- Front half of a toy robot's body; it carries the drive, head, arms and main board. 100,000 a year, indoor use.
- Datum: floor, middle plane and seam. x sideways, y back, z up, in mm.
- Back shell: meets at y = 0; its 2.6 × 10 screws come from behind at x ±30.2, z 48 and 77.5, through 2.4 mm floors with their front faces at y −4.
- Arm journals on z = 88: 9.4 across from x 29.1 to 31.4, then 11. A pull on a hand puts 3.1 N m across each.
- Neck: 24 × 18 through the top, with a 28 × 22 flange below it.
- Legs pass the bottom at x ±21.5, 7 thick, between y −4 and 7.
- Gearbox: 34 wide, z 37 to 95, front at y −17.
- Main board: front face at y −20.3, screws at x ±12, z 58; its two side wings each rest on a post at x ±25, z 68.5.
- Chest panel: screws at x ±15.2, z 50 and x ±21.6, z 80.
- Chest button: laid in from behind, its middle at x 0, z 78; its 18.8 × 17.8 flange moves in an opening here, behind the panel.
- At the shoulders the arms leave 37 mm each side of the middle.

Drive, head, arms and main board are laid in from behind, so the shell parts at the seam, and the journals, neck and legs each get part of their opening here. That lets a straight-pull mould form it in ABS, with 2 mm walls and 1 degree of side draft.

The shoulder decides the inside. The side wall alone would be a very short bearing for 3.1 N m. A 2 mm inner wall, notched for the 9.4 mm neck, stretches the bearing to 7 mm. The middles of the two walls lie 4.8 mm apart, which brings the force at each end down to about 650 N. The upper screw posts stand just below, so they clamp the split bearing where it is loaded.

Ribs 1.1 to 2.2 mm thick at their tips cradle the gearbox with 0.15 mm of clearance; funnelled tips guide it in. Posts of 5.4 mm with 2.1 mm pilots take the shell's screws, which leaves 7.6 mm of each screw in its post. The rim is stepped so that the two shells locate each other. The chest has a shallow recess for the panel, with four sockets for its screw posts.

The part in build123d (millimetres):

```python
"""Torso front."""

import functools
import math
from build123d import *

DOWN = (0, 0, -1)
FRONT = (0, -1, 0)
BACK = (0, 1, 0)
LEFT = (1, 0, 0)
SIDES = (1, -1)  # the robot's left and right
WALL, SEAT, RIB = 2, 1.4, 1.1  # shell, floor under a screw head, rib at its tip
DRAFT, SHELL_DRAFT = 0.6, 1
GAP = 0.15  # round a piece that lies in another
FUNNEL = 0.8
LIP_H, LIP_GAP = 1.5, 0.1  # stepped joint between two shells
BIG_PILOT = 2.1
BIG_BOSS = 5.4
BIG_WELL = 5.6
SMALL_L = 6.5
SMALL_PILOT = 1.75
SMALL_CLEAR = 2.5
SMALL_BOSS = 4.6
SPIGOT_W = 24
SPIGOT_HALF = 9
BOARD_T = 1.2
TORSO_TOP = 100.5
TORSO_BOTTOM = 31.2
SHOULDER_HALF, HIP_HALF, HIP_Z, SIDE_BOW, TOP_BOW = 34.7, 38.7, 36.8, 1.1, 0.4
SHOULDER_R = 6.5
HIP_R = 9
FRONT_R = 5.8
BELLY_R, BELLY_Y, BELLY_Z = 122, -29.4, 50  # the front is part of a sphere
PANEL_TOP_HALF, PANEL_HALF, PANEL_LOW, PANEL_BOW, PANEL_R, PANEL_END_Y = 25.5, 28, 45, 2.6, 9, -11
PANEL_SUNK = 0.6
PANEL_SCREWS, PANEL_POST = [(s * x, z) for s in SIDES for x, z in ((15.2, 50), (21.6, 80))], 5.6
BUTTON_Z = 78
BUTTON = (16, 15, 2.5)
BUTTON_FLANGE = 1.4
TORSO_SCREWS, TORSO_SEAT_Y = [(s * 30.2, z) for s in SIDES for z in (48, 77.5)], -4
LEG_OPENING = (7.8, 5, 8)  # width, ahead of and behind the seam
CRADLE_LOW, CRADLE_HIGH, CRADLE_TIP, CRADLE_SIDE = (9, 30, 52), (15.7, 87, 101), -2, (55, 63.5, -12.5, 2.2)  # ribs that hold the gearbox
MAIN_Z = 69
MAIN_Y = -19.1
MAIN_SCREWS = [(s * 12, -11) for s in SIDES]
WING = (-4.5, 3.5)
WING_REST = (25, 3)
CRANK_Y, CRANK_Z = 1.5, 58
BOX_HALF = 17
BOX_PLATE = 1.5
BOX_R = 3.4
BOX_OUTLINE = [(9.8, 37.4), (-18.5, 37), (-18.5, -9), (-8, -20.8), (4.2, -21.1), (9.8, -6)]
LEG_X = 21.5
RUN = 0.2  # on the diameter of a moulded bearing
SHOULDER_Z = 88
JOURNAL_D = 11
JOURNAL_NECK = 9.4
BEARING_LAND = (29.3, 31.3)
BOX_IN = BOX_HALF - BOX_PLATE


def slope(angle):
    return math.tan(math.radians(angle))


def post(at, way, d, length, draft=DRAFT):
    """A boss or a core pin, d across where it starts. It widens by the draft, or narrows if that is negative."""
    plane = Plane(origin=at, z_dir=way)
    return Solid.make_cone(d / 2, d / 2 + length * slope(draft), length, plane) if draft else Solid.make_cylinder(d / 2, length, plane)


def rib(at, way, width, height, length, draft=DRAFT, radius=0):
    """The same with a rectangular section, its width along x."""
    grow = max(length * slope(draft), 0)
    plane = Plane(origin=Vector(at) + Vector(way) * length, x_dir=LEFT, z_dir=-Vector(way)) if grow else Plane(origin=at, x_dir=LEFT, z_dir=way)
    with BuildPart() as part:
        with BuildSketch(plane) as section:
            Rectangle(width + 2 * grow, height + 2 * grow)
            if radius:
                fillet(section.vertices(), radius + grow)
        extrude(amount=length, taper=abs(draft))
    return part.part


def block(x, y, z):
    """A box between two values on each axis."""
    return Solid.make_box(*(abs(b - a) for a, b in (x, y, z)), Plane((min(x), min(y), min(z))))


def astride(x, width, z, front, back, radius=0):
    """A block across the seam of two shells, with draft toward both."""
    with BuildPart() as part:
        for way, length in ((FRONT, front), (BACK, back)):
            add(rib((x, 0, sum(z) / 2), way, width, z[1] - z[0], length, -DRAFT))
        if radius:
            ends = part.faces().sort_by(Axis.Y)
            fillet([e for face in (ends[0], ends[-1]) for e in face.edges().filter_by(Axis.Z)], radius)
    return part.part


def across(y):
    """The upright plane at y, seen from the front."""
    return Plane.XZ.offset(-y)


def torso_section(y, inset, top_in=0, hip_in=0):
    """The torso seen from the front: bowed sides and bottom, round corners."""
    shoulder = (SHOULDER_HALF - inset - top_in, TORSO_TOP - TOP_BOW - inset - hip_in)
    hip = (HIP_HALF - inset - hip_in, HIP_Z + 0.7 * (inset + hip_in))
    waist = ((shoulder[0] + hip[0]) / 2 + SIDE_BOW, (shoulder[1] + hip[1]) / 2)
    with BuildSketch(across(y)) as section:
        with BuildLine():
            ThreePointArc((-shoulder[0], shoulder[1]), (0, shoulder[1] + TOP_BOW), shoulder)
            ThreePointArc((-hip[0], hip[1]), (0, TORSO_BOTTOM + inset + hip_in), hip)
            for s in SIDES:
                ThreePointArc(*[(s * x, z) for x, z in (shoulder, waist, hip)])
        make_face()
        fillet(section.vertices().group_by(Axis.Y)[-1], SHOULDER_R - inset)
        fillet(section.vertices().group_by(Axis.Y)[0], HIP_R - inset)
    return section.sketch.face()


def belly(inset):
    return Solid.make_sphere(BELLY_R - inset).moved(Location((0, BELLY_Y + BELLY_R, BELLY_Z), (0, 0, 90)))


def belly_y(x, z, inset):
    return BELLY_Y + BELLY_R - math.sqrt((BELLY_R - inset) ** 2 - x ** 2 - (z - BELLY_Z) ** 2)


@functools.cache
def chest_body(inset=0):
    """The front half of the torso, or what lies so far inside it."""
    with BuildPart() as chest:
        extrude(torso_section(0, inset), 2 - BELLY_Y, dir=FRONT, taper=SHELL_DRAFT)
        add(belly(inset), mode=Mode.INTERSECT)
        fillet(chest.faces().filter_by(GeomType.SPHERE).edges(), FRONT_R - inset)
    return chest.part


def panel_prism(grow):
    """The chest panel's outline, drawn out to the front."""
    top, low = (PANEL_TOP_HALF + grow, TORSO_TOP + 3), (PANEL_HALF + grow, PANEL_LOW + PANEL_BOW - grow)
    with BuildPart() as prism:
        with BuildSketch(across(PANEL_END_Y + grow)) as outline:
            with BuildLine():
                Line((-top[0], top[1]), top)
                ThreePointArc((-low[0], low[1]), (0, PANEL_LOW - grow), low)
                for s in SIDES:
                    ThreePointArc((s * top[0], top[1]), (s * ((top[0] + low[0]) / 2 + 0.6), (top[1] + low[1]) / 2), (s * low[0], low[1]))
            make_face()
            fillet(outline.vertices().group_by(Axis.Y)[0], PANEL_R + grow)
        extrude(amount=-BELLY_Y)
    return prism.part


def panel_seat_y(x, z):
    return round(belly_y(x, z, PANEL_SUNK) + PANEL_POST, 1)


def panel_sockets():
    return [post((x, panel_seat_y(x, z), z), FRONT, SMALL_BOSS + 2 * GAP, PANEL_POST + 3) for x, z in PANEL_SCREWS]


def shoulder_bores():
    """They taper as the journals do, and step in at the land."""
    low, high = BEARING_LAND
    return [post((s * x, 0, SHOULDER_Z), (s, 0, 0), d + RUN, length) for s in SIDES for x, d, length in ((low - 0.5, JOURNAL_NECK, high - low + 0.5), (high, JOURNAL_D, 7))]


def bearing_walls():
    """The front half of each shoulder's inner bearing: a wall from the screw post up to the torso's top, notched for the journal's neck."""
    low, high = BEARING_LAND
    x, z = TORSO_SCREWS[1]
    with BuildPart() as walls:
        for y, bottom in ((0, z + BIG_WELL / 2 + RIB + 2 * GAP), (TORSO_SEAT_Y - GAP, z + BIG_PILOT)):  # it steps round the back shell's well
            add([rib((s * (low + high) / 2, y, (bottom + TORSO_TOP) / 2), FRONT, high - low, TORSO_TOP - bottom, -BELLY_Y) for s in SIDES])
        add(block((-HIP_HALF, HIP_HALF), (-LIP_H - LIP_GAP, 0), (SHOULDER_Z + JOURNAL_D / 2 + SEAT, TORSO_TOP)), mode=Mode.SUBTRACT)  # clears its lip
    return walls.part


def torso_openings():
    """Shoulder bearings, neck hole and leg openings, half in each shell."""
    return [*shoulder_bores(),
            astride(0, SPIGOT_W + 2 * GAP, (TORSO_TOP - WALL - 1.5, TORSO_TOP + 1), SPIGOT_HALF + GAP, SPIGOT_HALF + GAP, 3),
            *[astride(s * LEG_X, LEG_OPENING[0], (TORSO_BOTTOM - 1, HIP_Z), *LEG_OPENING[1:], 1) for s in SIDES]]


def on_side(y, z, x=0, turn=0):
    """A place in a side view, with its z along the robot's x."""
    return Location(Plane.YZ) * Location((y, z, x), (0, 0, turn))


GEARBOX = on_side(CRANK_Y, CRANK_Z)


def button_prism(grow):
    return rib((0, MAIN_Y, BUTTON_Z), FRONT, BUTTON[0] + 2 * grow, BUTTON[1] + 2 * grow, 12, 0, BUTTON[2] + grow)


def case_outline(z, inset):
    with BuildSketch(Plane.XY.offset(z)) as outline:
        Polygon(*BOX_OUTLINE, align=None)
        fillet(outline.vertices(), BOX_R)
        if inset:
            offset(amount=-inset)
    return outline.sketch.face()


def case_body(inset):
    """The case from its mouth to its floor, or what lies so far inside it."""
    with BuildPart() as body:
        mouth = BOX_IN if inset >= 0 else BOX_HALF
        extrude(case_outline(mouth, inset), mouth + (BOX_IN if inset > 0 else BOX_HALF), dir=DOWN, taper=DRAFT)
    return body.part


bottom, top = (CRANK_Z + end(y for x, y in BOX_OUTLINE) for end in (min, max))
low, high, tip, thick = CRADLE_SIDE
with BuildPart() as inside:
    for s in SIDES:
        for x, z0, z1 in (CRADLE_LOW, CRADLE_HIGH):
            add(rib((s * x, CRADLE_TIP, (z0 + z1) / 2), FRONT, RIB, z1 - z0, -BELLY_Y))
    add(GEARBOX * case_body(-GAP), mode=Mode.SUBTRACT)
    add(rib((0, CRADLE_TIP - 2 * FUNNEL, (bottom + top) / 2), BACK, 2 * BOX_HALF, top - bottom - 2 * GAP, 2 * FUNNEL, 30), mode=Mode.SUBTRACT)  # lead-ins
    add([rib((s * (BOX_HALF + GAP + thick / 2), tip, (low + high) / 2), FRONT, thick, high - low, tip - BELLY_Y) for s in SIDES])
    add(rib((0, tip - FUNNEL, (low + high) / 2), BACK, 2 * BOX_HALF, high - low + 2, FUNNEL, 50), mode=Mode.SUBTRACT)
    add(bearing_walls())
    add([post((s * WING_REST[0], MAIN_Y - BOARD_T, MAIN_Z + sum(WING) / 2), FRONT, WING_REST[1], 6) for s in SIDES])
    add([post((x, TORSO_SEAT_Y, z), FRONT, BIG_BOSS, -BELLY_Y) for x, z in TORSO_SCREWS])
    add([post((x, panel_seat_y(x, z) + SEAT, z), FRONT, SMALL_BOSS + 2 * GAP + 2 * RIB, 2 * PANEL_POST) for x, z in PANEL_SCREWS])
    add([post((x, MAIN_Y - BOARD_T, MAIN_Z + z), FRONT, SMALL_BOSS, 10) for x, z in MAIN_SCREWS])
    add(chest_body(WALL / 2), mode=Mode.INTERSECT)
with BuildPart() as recess:
    add(panel_prism(GAP))
    add(chest_body(PANEL_SUNK), mode=Mode.SUBTRACT)
with BuildPart() as front:
    add(chest_body())
    add(chest_body(WALL), mode=Mode.SUBTRACT)
    extrude(torso_section(0, (WALL - LIP_GAP) / 2), LIP_H + LIP_GAP, dir=FRONT, mode=Mode.SUBTRACT)
    add(recess.part, mode=Mode.SUBTRACT)
    add(inside.part)
    add(torso_openings(), mode=Mode.SUBTRACT)
    add(panel_sockets(), mode=Mode.SUBTRACT)
    add(button_prism(BUTTON_FLANGE + 2 * RUN), mode=Mode.SUBTRACT)
    add([post((x, panel_seat_y(x, z), z), BACK, SMALL_CLEAR, SEAT, 0) for x, z in PANEL_SCREWS], mode=Mode.SUBTRACT)
    add([post((x, TORSO_SEAT_Y, z), FRONT, BIG_PILOT, TORSO_SEAT_Y - belly_y(x, z, WALL + 1), -DRAFT) for x, z in TORSO_SCREWS], mode=Mode.SUBTRACT)
    add([post((x, MAIN_Y - BOARD_T, MAIN_Z + z), FRONT, SMALL_PILOT, SMALL_L - 0.5, -DRAFT) for x, z in MAIN_SCREWS], mode=Mode.SUBTRACT)

result = front.part
```
